- Job: holds one servo of a pan-tilt head. The same piece serves as the base and as the carrier on the pan horn.
- Datums: outer face A, outer face B square to it, and the middle plane.
- Servo: body 40.5 x 20 mm, shaft parallel to A, 15 mm from A and 10 mm right of middle. Its lugs seat 34 mm from B. M4 holes on 49 x 10 mm, centred on the middle plane.
- Pan horn on A: four M3 on a 14 mm circle, centred 10 mm left and 25.5 mm from B. Its centre screw's head, 5 mm across, stands 1.6 mm proud.
- Car on B: four M3 on a 14 mm circle.
- Pivot on B, in line with the shaft: clinch nut, 4.2 mm shank.
- A frame swings round the shaft line at 49 mm inside reach.
- Loads: 1.96 N m about the shaft; 0.56 N m tipping in service; 3.3 N m if the head is blocked.
- Outdoor splashes; 20,000 a year.

Two parallel faces square to a third, all with holes, suit one bent sheet. At 20,000 a year a progressive die pierces and bends it from 2 mm galvanised steel HX340LAD, and powder coat keeps the wet off it and its cut edges.

The web lies on A and the flange on B. Two ears, 13 mm wide, rise at the far edge to take the lugs. The horn pattern reaches past the ears' bend line, so a tongue runs on between them to 38.5 mm, parted from each ear by a 2 mm relief slot.

Hole groups are mirrored about the middle, so the servo can sit to either side of the pan axis. The web has a third group in the middle.

Tipping in service gives each ear 0.28 N m. Beside a hole the section is (13 - 4.3) x 2² / 6 = 5.8 mm³, so the stress is 48 MPa against a yield of 340. A blocked head can put 1.65 N m on each ear, which makes 284 MPa there, and the ears hold. This load sets both the steel and the width: ears of 8.5 mm would do for service in 5052-H32, but a blocked head would put 590 MPa beside their holes, three times that alloy's yield of about 190, and bend them.

The wide ears make the bracket 67 mm wide. The web's corners reach 46 mm from the shaft line, inside the frame's 49 mm. The price is weight: 51 g, where the narrow bracket in alloy would weigh 15 g.

CAD program (FreeCAD, mm):

```python
"""Servo bracket."""

import FreeCAD as App
import Part
from FreeCAD import Vector

CASE_X = -10  # middle of the servo's case, measured from its shaft
LUG_PITCH = 49
LUG_ROWS = 10
LUG_HOLE = 4.3
LUG_HOLES = [(CASE_X + i * LUG_PITCH / 2, j * LUG_ROWS / 2) for i in (1, -1) for j in (1, -1)]
HORN_CIRCLE = 14
SHEET = 2
BEND_R = 2  # one thickness, which HX340LAD steel takes without cracking
BIG_HOLE, SMALL_HOLE = 8, 3.2
CROSS = [(HORN_CIRCLE / 2, 0), (0, HORN_CIRCLE / 2), (-HORN_CIRCLE / 2, 0), (0, -HORN_CIRCLE / 2)]
BRACKET_W, FLANGE_W, FLANGE_H, BRACKET_CORNER_R = 67, 41, 26.5, 3
AXIS_H = 15  # servo axis above the web's outside
WING_Y, EAR_Y, EAR_H, EAR_W, EAR_R = 9.5, 34, 25, 13, 2.5  # the ears' width holds a blocked head
RELIEF_W, RELIEF_Y, TONGUE_Y = 2, 29, 38.5
ROW_Y, MIDDLE_PATTERN_Y = 25.5, 14.8
WEB_PATTERNS = [(CASE_X, ROW_Y), (-CASE_X, ROW_Y), (0, MIDDLE_PATTERN_Y)]
WING_HOLE = 4
WING_HOLES = [(i * LUG_PITCH / 2, y) for i in (1, -1) for y in (ROW_Y - LUG_ROWS, ROW_Y)]
PIVOT_HOLE, PIVOT_HOLES = 4.2, [(i * CASE_X, AXIS_H) for i in (1, -1)]  # x and height; for an M3 clinch nut
FLANGE_HOLES = [(x + u, height + v) for x, height in PIVOT_HOLES for u, v in CROSS]
EAR_HOLES = [(x - CASE_X, AXIS_H + y) for x, y in LUG_HOLES]


def rounded_face(corners):
    """Face with right-angled corners, each given as its point and radius."""
    edges, first, last = [], None, None
    for i, (point, radius) in enumerate(corners):
        back = (corners[i - 1][0] - point).normalize()
        ahead = (corners[(i + 1) % len(corners)][0] - point).normalize()
        start, end = point + back * radius, point + ahead * radius
        if last is None:
            first = start
        else:
            edges.append(Part.LineSegment(last, start).toShape())
        if radius:
            inward = back + ahead
            middle = point + inward * radius - inward.normalize() * radius
            edges.append(Part.Arc(start, middle, end).toShape())
        last = end
    edges.append(Part.LineSegment(last, first).toShape())
    return Part.Face(Part.Wire(edges))


def upright_plate(x, y, width, height, radius, holes):
    """Sheet standing on a bend, with rounded top corners; holes are x, height and diameter."""
    bottom = BEND_R + SHEET
    plate = rounded_face([
        (Vector(x, y, bottom), 0), (Vector(x + width, y, bottom), 0),
        (Vector(x + width, y, height), radius), (Vector(x, y, height), radius),
    ]).extrude(Vector(0, SHEET, 0))
    return plate.cut([Part.makeCylinder(d / 2, SHEET, Vector(u, y, v), Vector(0, 1, 0)) for u, v, d in holes])


def sheet_bend(x, width, y, toward):
    """Right-angle bend up from the web: the quarter of a tube below its axis, on the given side in y."""
    outer_r = BEND_R + SHEET
    centre, axis = Vector(x, y, outer_r), Vector(1, 0, 0)
    tube = Part.makeCylinder(outer_r, width, centre, axis).cut(Part.makeCylinder(BEND_R, width, centre, axis))
    low_y = y if toward > 0 else y - outer_r
    return tube.common(Part.makeBox(width, outer_r, outer_r, Vector(x, low_y, 0)))


def web_corners():
    """Right half of the web, from the flange's bend to the tongue: x, y and corner radius."""
    bend, ear_x = BEND_R + SHEET, BRACKET_W / 2 - EAR_W
    return [
        (FLANGE_W / 2, bend, 0), (FLANGE_W / 2, WING_Y, 1), (BRACKET_W / 2, WING_Y, BRACKET_CORNER_R),
        (BRACKET_W / 2, EAR_Y - bend, 0), (ear_x, EAR_Y - bend, 0), (ear_x, RELIEF_Y - 1, 0.9),
        (ear_x - RELIEF_W, RELIEF_Y - 1, 0.9), (ear_x - RELIEF_W, TONGUE_Y, BRACKET_CORNER_R),
    ]


bend, ear_x = BEND_R + SHEET, BRACKET_W / 2 - EAR_W
corners = web_corners() + [(-x, y, r) for x, y, r in reversed(web_corners())]

web = rounded_face([(Vector(x, y, 0), radius) for x, y, radius in corners]).extrude(Vector(0, 0, SHEET))
web_holes = [(x, y, BIG_HOLE) for x, y in WEB_PATTERNS]
web_holes += [(x + u, y + v, SMALL_HOLE) for x, y in WEB_PATTERNS for u, v in CROSS]
web_holes += [(x, y, WING_HOLE) for x, y in WING_HOLES]
web = web.cut([Part.makeCylinder(d / 2, SHEET, Vector(x, y, 0)) for x, y, d in web_holes])

flange_holes = [(x, height, PIVOT_HOLE) for x, height in PIVOT_HOLES]
flange_holes += [(x, height, SMALL_HOLE) for x, height in FLANGE_HOLES]
parts = [
    sheet_bend(-FLANGE_W / 2, FLANGE_W, bend, -1),
    upright_plate(-FLANGE_W / 2, 0, FLANGE_W, FLANGE_H, BRACKET_CORNER_R, flange_holes),
]

for x in (ear_x, -BRACKET_W / 2):
    ear_holes = [(u, v, LUG_HOLE) for u, v in EAR_HOLES if x < u < x + EAR_W]
    parts.append(sheet_bend(x, EAR_W, EAR_Y - bend, 1))
    parts.append(upright_plate(x, EAR_Y - SHEET, EAR_W, EAR_H, EAR_R, ear_holes))

result = web.multiFuse(parts).removeSplitter()
Part.show(result)
```
